On the right of a cassette handler, this beam reaches back from a side block and holds up the far corner of a sheet deck. Datum: x from the handler's midplane, y from its swivel post toward the door, z from the block's top. The block's top spans x 101 to 122.5 and y 16 to 36, with M4 threads at (114, 32) and (117.5, 20) and a 2.5 mm dowel at (116, 26). The deck's underside is at z = 10.5; its far corner covers y -55 to -68, out to x = 117. A plastic bumper, 4 mm thick, screws on with M3 at (112.5, -68, 3), facing away from the door. Keep beyond x = 105, where the deck's wall hangs, and behind y = 39, where a frame closes. A full cassette and a hand's push put up to 72 N on the corner. Vacuum duty, 150 a year.

This is a cantilever of about 78 mm, from the block's edge to the middle of the deck's corner. I mill it from 6061-T6, in several set-ups because it has features from above, below and the end.

Over the block it is 10.5 mm thick, which brings the deck level. The deck's own M4 screws and the dowel pass through it into the block, so it needs no fixings of its own. The neck behind the block is the weak place, 5 mm wide and 10.5 mm high. At 72 N it sees 72 × 68 = 4900 N mm over 92 mm³, or 53 MPa, well under yield.

Further back the beam drops to a web between z = -19 and -5, then rises as a post, 9 mm wide at the top, under the deck's corner. The post's end face carries the bumper's M3 thread, 6 mm deep. A small tab at the tip points outward and ends flush with the end face. If it reached 7 mm past the face, it would stand 3 mm beyond the bumper, and against a flat wall the metal would land first. Flush, it leaves the bumper 4 mm proud of the beam's metal.

The model, in OpenSCAD:

```openscad
// Side beam.

$fn = 96;

eps = 0.01;

PITCH = 0.5;  // M3
CLEAR = 4.5;  // M4
DOWEL_D = 2.5;
POST_Y = -126;
BLOCK_OUT = 122.5;
// x from the midplane, y from the post, z from the blocks' top; the front is away from the door
BEAM_IN = 108;
BEAM_T = 10.5;
BEAM_LOW = -5;
BEAM_UNDER = -19;
BEAM_BACK = 37.5;
BEAM_FRONT = -68;
BEAM_SLOPE = [-21, -43];
DECK_POST = [117, -55];
BUMPER_AT = [112.5, 3];
// y from the hinge of the frame that closes, as POST_Y is
DECK_SCREWS = [[114, -94], [117.5, -106]];
DECK_DOWEL = [116, -100];


function unit(v) = v / norm(v);

// The arc of radius r that rounds corner p between its neighbours a and b.
function arc(a, p, b, r) =
    let (
        u = unit(a - p),
        v = unit(b - p),
        half = acos(u * v) / 2,
        centre = p + unit(u + v) * r / sin(half),
        turn = sign(cross(p - a, b - p)),
        start = atan2(turn * u[0], -turn * u[1]),
        sweep = 180 - 2 * half,
        steps = ceil($fn * sweep / 360)
    )
    [for (i = [0 : steps])
        let (t = start + turn * sweep * i / steps)
        centre + r * [cos(t), sin(t)]];

// A polygon, rounded at the corners that have a radius.
module outline(corners) {
    n = len(corners);
    xy = [for (c = corners) [c[0], c[1]]];
    polygon([
        for (i = [0 : n - 1])
            each len(corners[i]) == 3
                ? arc(xy[(i + n - 1) % n], xy[i], xy[(i + 1) % n], corners[i][2])
                : [xy[i]]
    ]);
}

// A hole that runs up from its mouth at the origin.
module hole(d, depth) {
    translate([0, 0, -eps])
        cylinder(d = d, h = depth + eps);
}

// Blind thread, with room for the tap's lead and the drill beyond it.
module tapped(d, screw_depth) {
    hole(d, screw_depth + 1.6 * PITCH);
    hole(d - PITCH, screw_depth + 3.2 * PITCH);
}

// The falling top, the deck's front post, and the seat on the block.
module beam_cuts() {
    rotate([90, 0, 90])
        linear_extrude(300, center = true) {
            polygon([
                [BEAM_SLOPE[0], BEAM_T],
                [BEAM_SLOPE[1], BEAM_LOW],
                [DECK_POST[1], BEAM_LOW],
                [DECK_POST[1], BEAM_T + eps],
                [BEAM_SLOPE[0], BEAM_T + eps]
            ]);
            translate([BEAM_SLOPE[0], BEAM_UNDER - eps])
                square([BEAM_BACK - BEAM_SLOPE[0] + eps, -BEAM_UNDER + eps]);
        }

    // shoulder
    translate([DECK_POST[0], -80, BEAM_LOW])
        cube([140 - DECK_POST[0], DECK_POST[1] + 80 + eps, BEAM_T - BEAM_LOW + eps]);

    for (p = DECK_SCREWS)
        translate([p[0], p[1] - POST_Y, 0])
            hole(CLEAR, BEAM_T + eps);
    translate([DECK_DOWEL[0], DECK_DOWEL[1] - POST_Y, 0])
        hole(DOWEL_D, BEAM_T + eps);
}

module beam() {
    difference() {
        translate([0, 0, BEAM_UNDER])
            linear_extrude(BEAM_T - BEAM_UNDER)
                outline([
                    [BEAM_IN, BEAM_BACK], [BEAM_IN, 14], [112, 8, 5], [114, -52, 4.5],
                    [BEAM_IN, -54], [BEAM_IN, BEAM_FRONT],
                    [128, BEAM_FRONT, 2], [128, -61, 2],  // the tab ends flush, so the bumper lands first
                    [120, -61, 4.5], [117, 9, 5],
                    [BLOCK_OUT, 14], [BLOCK_OUT, BEAM_BACK]
                ]);
        beam_cuts();
        translate([BUMPER_AT[0], BEAM_FRONT, BUMPER_AT[1]])
            rotate([-90, 0, 0])
                tapped(3, 6);
    }
}

beam();
```
